This part holds the bearings of a driven wheel on its suspension arm. Distances run outward from the arm's outer face, along the wheel's axis.

- Arm: 8 mm steel plate with a 51 mm H7 bore and four 5.5 mm holes on a 70 mm circle.
- Behind the arm is a gearbox with M5 threads on the same circle. Its spigot reaches 3 mm into the bore and must touch nothing.
- Two 6005 bearings (25 x 47 x 12 mm) lie side by side from 6 to 30 mm. They must be held both ways.
- A 30 mm retaining ring on the shaft lies just inboard of them.
- The shaft's turning flange, 54 mm across, begins at 39 mm. From 19 mm outward the wheel surrounds everything with a 90 mm hollow.
- Wheel load: 400 N across the axis, at 35 mm.
- 240 a year, for dry halls.

The wheel's load acts outside both bearings. The outer one takes 400 x (35 − 12)/12 = 767 N and the inner one 367 N the other way, so both need one true, continuous seat. I turn the housing from 6061-T6 and bore the seat to 47 mm H7 in one pass.

A 4.5 mm long spigot of 50.97 mm centres it in the arm. With the gearbox's 3 mm, that leaves 0.5 mm between the two in the 8 mm plate. The 82 mm flange is 7 mm thick and takes the four screws, which pass on through the arm into the gearbox.

Inboard, the bearings stop on a shoulder with a 42 mm bore, wide enough for the shaft's retaining ring and for a sleeve that backs the inner rings during pressing. Outboard, a circlip sits in a 49.5 mm groove at 30 mm. The barrel is 57 mm across and ends at 36 mm, 3 mm short of the turning flange.

The model, in build123d:

```python
"""Bearing housing."""

import math
from build123d import *

SPIGOT = 50
MOTOR_PCD = 70
BEARING_D = 47
BEARING_W = 12
HOUSING_D, HOUSING_FLANGE, HOUSING_BARREL, HOUSING_L, HOUSING_SPIGOT, HOUSING_LIP, BEARING_Z = 82, 7, 57, 36, 4.5, 42, 6
SHOULDER_Z = BEARING_Z + 2 * BEARING_W
HOUSING_SEAT = SPIGOT + 1
BORE_GROOVE = (49.5, 1.9)
SLIP = 0.03
CLEAR = {3: 3.4, 4: 4.5, 5: 5.5, 6: 6.6, 8: 9, 10: 11, 12: 13}  # ISO 273
CUT = Mode.SUBTRACT


def polar(r, degrees, at=(0, 0)):
    return at[0] + r * math.cos(math.radians(degrees)), at[1] + r * math.sin(math.radians(degrees))


def nearest(shapes, point):
    return min(shapes, key=lambda s: (s.center() - Vector(point)).length)


def outline(corners, plane=Plane.XY):
    """A polygon; a corner (x, y, r) is rounded."""
    with BuildSketch(plane) as sketch:
        points = [c[:2] for c in corners]
        clockwise = sum(a[0] * b[1] - a[1] * b[0] for a, b in zip(points, points[1:] + points[:1])) < 0
        Polygon(*(points[::-1] if clockwise else points), align=None)
        for x, y, r in (c for c in corners if len(c) > 2):
            fillet(nearest(sketch.vertices(), (x, y)), r)
    return sketch.sketch


def circles(places, d, plane=Plane.XY):
    with BuildSketch(plane) as sketch:
        with Locations(*places):
            Circle(d / 2)
    return sketch.sketch


def section(points):
    """Half section of a round piece from (diameter, height) corners, each with its radius if it is rounded."""
    return outline([(p[0] / 2, *p[1:]) for p in points], Plane.XZ)


MOTOR_SCREWS = [polar(MOTOR_PCD / 2, a) for a in range(45, 360, 90)]

spigot, groove = HOUSING_SEAT - SLIP, SHOULDER_Z + BORE_GROOVE[1]
with BuildPart() as housing:
    revolve(section([(HOUSING_LIP, -HOUSING_SPIGOT), (spigot - 1, -HOUSING_SPIGOT), (spigot, 0.5 - HOUSING_SPIGOT), (spigot, 0), (HOUSING_D, 0), (HOUSING_D, HOUSING_FLANGE),
                     (HOUSING_BARREL, HOUSING_FLANGE), (HOUSING_BARREL, HOUSING_L - 0.5), (HOUSING_BARREL - 1, HOUSING_L), (BEARING_D + 1.6, HOUSING_L), (BEARING_D, HOUSING_L - 0.8),
                     (BEARING_D, groove), (BORE_GROOVE[0], groove), (BORE_GROOVE[0], SHOULDER_Z), (BEARING_D, SHOULDER_Z), (BEARING_D, BEARING_Z), (HOUSING_LIP, BEARING_Z)]), Axis.Z)
    extrude(circles(MOTOR_SCREWS, CLEAR[5]), HOUSING_FLANGE, mode=CUT)

result = housing.part
```
